Therapists turn this hand knob to lock and free a sliding post on a walker, several times a day and sometimes with gloves on. It sits on a knurled brass core, 16 mm across, that runs from 31 to 50 mm out from the post's axis and passes on about 1 N m. The core's outer face must stay open for a screw plug.

A fixed 16 mm tube runs level past the post, 27 mm above the knob's axis, and its outer side is 28.7 mm from the post's axis. The turning hand should not rub on it. The knob is wiped with cleaner; eight are needed a year.

For 1 N m without effort I want a broad rim: at 46 mm across, the fingers push with 1 / 0.023 = 43 N in all. Eight a year do not pay for a mould, so it is turned from black acetal, which is smooth to the hand and takes a press fit without cracking.

The bore is 15.9 mm, 0.1 mm under the core, so the knurl bites into the plastic. It goes right through and leaves the plug open to a key.

The rim reaches 23 mm up and so overlaps the tube, whose underside is 19 mm above the axis. A hub 24 mm across and 4 mm long holds the rim off: it starts at 35 mm, 6.3 mm clear of the tube instead of 2.3. The remaining 15 mm of width is the grip, with both edges rounded to 4 mm.

The model, in CadQuery:

```python
"""Knob."""

import cadquery as cq

KNOB_D = 46
KNOB_L = 19
KNOB_HUB = 24
KNOB_HUB_L = 4
KNOB_ROUND = 4
KNOB_AT, KNOB_CORE, KNOB_GRIP = 31, 16, 0.1  # from the post's axis; the brass core and its interference

knob = (
    cq.Workplane("XY", origin=(0, 0, KNOB_AT))
    .circle(KNOB_HUB / 2)
    .extrude(KNOB_HUB_L)
    .faces(">Z")
    .workplane()
    .circle(KNOB_D / 2)
    .extrude(KNOB_L - KNOB_HUB_L)
    .edges(cq.selectors.RadiusNthSelector(-1))
    .fillet(KNOB_ROUND)
    .faces(">Z")
    .workplane()
    .hole(KNOB_CORE - KNOB_GRIP)
    .faces("<Z")
    .edges()
    .chamfer(0.5)
)

result = knob
```
